Needed: 30 a year of the bending part of a soft robot's arm. Under water it must curl its tip from 15° to 100° below the horizontal on about 4 ml of water, and spring back.

Datum: the hub's upright face, at the underside; x outward, z up.

- Hub: section 20 mm wide, 18 mm high at the sides, 20.5 mm over an 11 mm crown. Its mortise is 7.5 mm deep, 12 mm wide, z 3 to 12.5. Water comes through it at z 3, in a channel 5 mm wide and 4.5 mm high.
- Tip: butts at x 42.8, z −6.3, sloping 15° down. Its underside has a pocket 12.5 × 11 × 2 mm.
- A floor piece closes the underside, which is straight for 6 mm, then bends 15° at radius 101 mm, then runs straight. Its raised strip is 11 mm wide and 2.5 mm high, and ends 39 mm out at its foot, with a 20° slope. Three conical sockets, 4.5 mm at the top and narrowing at 20° a side, lie 6.75, 19.25 and 31.75 mm along it.
- Neighbouring arms leave 24 mm of width at the hub.
- Pressure: relief at 0.25 bar.

Large stretch at low pressure calls for a very soft rubber: 10A silicone, moulded open underneath so that the core peels out.

A short stub and three 11 mm blocks stand at 12.5 mm pitch, parted by slots 13 mm deep. Water pushes the 2.5 mm slot walls apart, high above the floor, and the row curls down. Side walls are 1.5 mm, as they must stretch along the arm. Partitions of 2 mm split the first two free blocks and tie the sides together against ballooning. I expect full curl at 0.16 bar and ballooning at 0.32; both need a test.

Low bridges 7.5 mm high join the blocks, with two passages through each. Under every bridge a tapered peg, 2 mm at its tip, enters a floor socket with 0.5 mm all round for paste. The end wall is 5 mm thick, so that it stays nearly flat behind the tip. A tenon 7 × 11 × 9 mm and a tongue 12 × 10 × 1.5 mm make the end joints.

CAD program (CadQuery, mm):

```python
"""Root. The bending part of an arm; its origin is on the underside, at the first slot, 6 mm out from the hub's face."""

import math
import cadquery as cq

DROOP = 15  # of a relaxed arm, degrees; moulded in
EDGE_R = 1
WIDTH = 20
BLOCK_L = 11
BLOCK_H = 20.5
SHOULDER_H = 18
SHOULDER_R = 2
CROWN_W = 11
CAMBER = 0.3  # of a free block's crown
RIB_R, RIB_H = 1.5, 0.15  # the low ribs along each shoulder
SHOULDER_RIBS, SHOULDER_RIB_PITCH = 2, 1.6
BLOCKS = 3
PITCH = 12.5
BRIDGE_H = 7.5
SLOT_R = 0.8  # at the bottom of a slot
SLOT_WALL = 2.5  # the wall that swells into a slot
END_WALL = 5  # the last wall carries the tip, and stays nearly flat
BACK_WALL = 1.5  # of a stub, which the hub backs
SIDE_WALL = 1.5  # stretches along the arm as it curls
PARTITION = 2  # across a block between two slots; it ties sides, roof and floor against ballooning
FLOOR = 3
HAUNCH_H, EAVES_H, RIDGE_H = 5.5, 16.5, 18.5
RIDGE_L, RIDGE_W = 0.8, 11  # along and across the arm
PASSAGE_BASE, PASSAGE_TOP, PASSAGE_H = 3.5, 2, 2.5
PASSAGE_SPACING = 8
HUB_R = 27  # over the stubs, to the first slot
GALLERY_BASE, GALLERY_TOP, GALLERY_H = 5, 2.5, 4.5  # the water's way from the hub into the stub
JOINT_R = 21  # where a root meets the middle of the hub, behind its stub
TENON_L, TENON_H = 7, 9  # a root into the hub
SKIRT = 4  # the foot of a side wall, which laps the edge of the floor's raised strip and stands on the floor piece
PEG_D = 2  # at its tip; one under each bridge keys it into the floor
TAPER = 20  # degrees, of the pegs and the floor's ends; more than DROOP, so the floor piece goes on straight
TONGUE_W, TONGUE_T, TONGUE_L = 10, 1.5, 12  # from the end wall, let into the tip's underside, clear of the water
GLUE_GAP = 0.5  # a side
LEAD_IN = 0.5
STUB_L = HUB_R - JOINT_R
ROOT_L = BLOCKS * PITCH
ARC_L = ROOT_L - BLOCK_L  # the floor curves as far as the last block
ARC_R = ARC_L / math.radians(DROOP)
BLOCK_MIDDLES = [(k + 1) * PITCH - BLOCK_L / 2 for k in range(BLOCKS)]
BRIDGE_MIDDLES = [middle - PITCH / 2 for middle in BLOCK_MIDDLES]
FIRST_CHAMBER_L = STUB_L - BACK_WALL - SLOT_WALL
TWIN_CHAMBER_L = (BLOCK_L - PARTITION) / 2 - SLOT_WALL  # on each side of a partition
LAST_CHAMBER_L = BLOCK_L - SLOT_WALL - END_WALL
FIRST_CHAMBER, LAST_CHAMBER = -SLOT_WALL - FIRST_CHAMBER_L / 2, ARC_L + SLOT_WALL + LAST_CHAMBER_L / 2  # their middles
CHAMBER_W = WIDTH - 2 * SIDE_WALL
REBATE_W, REBATE_END = WIDTH - 2 * SKIRT, ROOT_L - END_WALL
PAD_W = REBATE_W - 2 * GLUE_GAP
TENON_NOSE = -STUB_L - TENON_L


def along(s):
    """The place on a root's underside, s from the first slot: x runs along the floor and z up from it."""
    on_arc = min(max(s, 0), ARC_L)
    turn = cq.Location((0, 0, -ARC_R), (0, 1, 0), math.degrees(on_arc / ARC_R))
    return turn * cq.Location((s - on_arc, 0, ARC_R))


def side_point(place, height=0):
    """The x and z of a point at a height over a place."""
    x, _, z = (place * cq.Location((0, 0, height))).toTuple()[0]
    return x, z


def underside(start, end):
    """The line of a root's underside, from the hub to a place beyond the curve."""
    first, first_slot, middle, last_block, last = (side_point(along(s)) for s in (start, 0, ARC_L / 2, ARC_L, end))
    return (
        cq.Workplane("XZ")
        .moveTo(*first)
        .lineTo(*first_slot)
        .threePointArc(middle, last_block)
        .lineTo(*last)
        .wire()
    )


def trapezium(base, top, height):
    return [(-base / 2, 0), (base / 2, 0), (top / 2, height), (-top / 2, height)]


def block(length, foot=0, camber=0):
    """A block along +x with a crown and sloping shoulders, from the height foot upward."""
    half = [(WIDTH / 2, foot), (WIDTH / 2, SHOULDER_H), (CROWN_W / 2, BLOCK_H - camber)]
    section = cq.Workplane("YZ").polyline([(-y, z) for y, z in reversed(half)] + half)
    if camber:
        section = section.threePointArc((0, BLOCK_H), (-CROWN_W / 2, BLOCK_H - camber))
    return section.close().extrude(length).edges("|X").edges(">>Z[1]").fillet(SHOULDER_R)


def shoulder_ribs():
    """The ribs on both shoulders of a free block, about its middle."""
    foot, crown = cq.Vector(WIDTH / 2, SHOULDER_H), cq.Vector(CROWN_W / 2, BLOCK_H - CAMBER)
    down = (foot - crown).normalized()
    start = crown + cq.Vector(down.y, -down.x) * (RIB_R - RIB_H)
    half_length = BLOCK_L / 2 - EDGE_R - RIB_H
    ribs = cq.Workplane("YZ")
    for k in range(SHOULDER_RIBS):
        middle = start + down * ((k + 1) * SHOULDER_RIB_PITCH)
        ribs = ribs.union(
            cq.Workplane("YZ", origin=(-half_length, 0, 0))
            .moveTo(middle.x, middle.y)
            .circle(RIB_R)
            .extrude(2 * half_length)
        )
    return ribs.mirror("XZ", union=True)


def root_block(foot):
    """One free block about its middle, rounded at both ends."""
    return (
        block(BLOCK_L, foot, CAMBER)
        .translate((-BLOCK_L / 2, 0, 0))
        .faces("|X")
        .edges("not <Z")
        .fillet(EDGE_R)
        .union(shoulder_ribs())
    )


def slots():
    """The three slots across a root, each from the face of one block to the next, with a rounded bottom."""
    inner_faces = [along(0), *[along(middle) * cq.Location((BLOCK_L / 2, 0, 0)) for middle in BLOCK_MIDDLES[:-1]]]
    outer_faces = [along(middle) * cq.Location((-BLOCK_L / 2, 0, 0)) for middle in BLOCK_MIDDLES]
    result = cq.Workplane("XZ")
    for inner, outer in zip(inner_faces, outer_faces):
        corners = [side_point(face, z) for face, z in
                   ((inner, BRIDGE_H), (outer, BRIDGE_H), (outer, SHOULDER_H), (inner, SHOULDER_H))]
        slot = cq.Workplane("XZ", origin=(0, WIDTH, 0)).polyline(corners).close().extrude(2 * WIDTH)
        result = result.union(slot.edges("|Y").sort(lambda edge: edge.Center().z)[:2].fillet(SLOT_R))
    return result


def chamber(length):
    """One cavity about its middle: open below, widening over the skirts, under a gabled roof."""
    return (
        cq.Workplane("XY", origin=(0, 0, FLOOR / 2))
        .rect(length, REBATE_W)
        .workplane(offset=FLOOR / 2)
        .rect(length, REBATE_W)
        .workplane(offset=HAUNCH_H - FLOOR)
        .rect(length, CHAMBER_W)
        .workplane(offset=EAVES_H - HAUNCH_H)
        .rect(length, CHAMBER_W)
        .workplane(offset=RIDGE_H - EAVES_H)
        .rect(RIDGE_L, RIDGE_W)
        .loft(ruled=True)
    )


def gallery(start, end):
    """The water's way over the floor, along +x."""
    return (
        cq.Workplane("YZ", origin=(start, 0, FLOOR))
        .polyline(trapezium(GALLERY_BASE, GALLERY_TOP, GALLERY_H))
        .close()
        .extrude(end - start)
    )


def lug(length, width, height):
    """A tenon or tongue along +x, with a lead-in on its nose and its upper edges."""
    return (
        cq.Workplane("XY")
        .box(length, width, height, centered=(False, True, False))
        .edges("not(<X or <Z)")
        .chamfer(LEAD_IN)
    )


def peg():
    """A tapered peg under a bridge, down to the glue gap."""
    root_r = PEG_D / 2 + FLOOR * math.tan(math.radians(TAPER))
    return cq.Solid.makeCone(PEG_D / 2, root_r, FLOOR, pnt=cq.Vector(0, 0, GLUE_GAP))


def floor_end():
    """The sloping plane on which a root's rebate ends."""
    return cq.Plane(along(REBATE_END) * cq.Location((0, 0, FLOOR), (0, 1, 0), 90 - TAPER))


def root_skin():
    """A stub and three free blocks with low bridges between them, a tenon for the hub and a tongue for the tip."""
    stub = block(STUB_L).translate((-STUB_L, 0, 0)).faces(">X").edges("not <Z").fillet(EDGE_R)
    skin = (
        cq.Workplane("YZ", origin=(-STUB_L, 0, 0))
        .rect(WIDTH, BRIDGE_H + 2 * SLOT_R, centered=(True, False))
        .sweep(underside(-STUB_L, BLOCK_MIDDLES[-1]))
        .union(stub)
    )
    for middle in BLOCK_MIDDLES[:-1]:
        skin = skin.union(root_block(FLOOR).val().moved(along(middle)))
    tenon = lug(TENON_L, PAD_W, TENON_H).rotate((0, 0, 0), (0, 0, 1), 180).translate((-STUB_L, 0, FLOOR))
    return (
        skin.union(root_block(0).val().moved(along(BLOCK_MIDDLES[-1])))
        .cut(slots())
        .union(tenon)
        .union(lug(TONGUE_L, TONGUE_W, TONGUE_T).val().moved(along(ROOT_L)))
    )


def root_hollow():
    """All that opens downward: the floor's rebate round the pegs, the gallery, the chambers and the twin passages."""
    hollow = (
        cq.Workplane("YZ", origin=(TENON_NOSE, 0, 0))
        .rect(REBATE_W, FLOOR, centered=(True, False))
        .sweep(underside(TENON_NOSE, ROOT_L))
        .cut(cq.Workplane(floor_end()).box(WIDTH, WIDTH, WIDTH, centered=(True, True, False)))
    )
    for middle in BRIDGE_MIDDLES:
        hollow = hollow.cut(peg().moved(along(middle)))
    hollow = hollow.union(gallery(TENON_NOSE, FIRST_CHAMBER))
    for y in (-PASSAGE_SPACING / 2, PASSAGE_SPACING / 2):
        hollow = hollow.union(
            cq.Workplane("YZ", origin=(FIRST_CHAMBER, y, FLOOR))
            .polyline(trapezium(PASSAGE_BASE, PASSAGE_TOP, PASSAGE_H))
            .close()
            .sweep(underside(FIRST_CHAMBER, LAST_CHAMBER))
        )
    hollow = hollow.union(chamber(FIRST_CHAMBER_L).val().moved(along(FIRST_CHAMBER)))
    twin_x = (TWIN_CHAMBER_L + PARTITION) / 2
    for middle in BLOCK_MIDDLES[:-1]:
        for x in (-twin_x, twin_x):
            hollow = hollow.union(chamber(TWIN_CHAMBER_L).val().moved(along(middle) * cq.Location((x, 0, 0))))
    return hollow.union(chamber(LAST_CHAMBER_L).val().moved(along(LAST_CHAMBER)))


result = root_skin().cut(root_hollow())
```
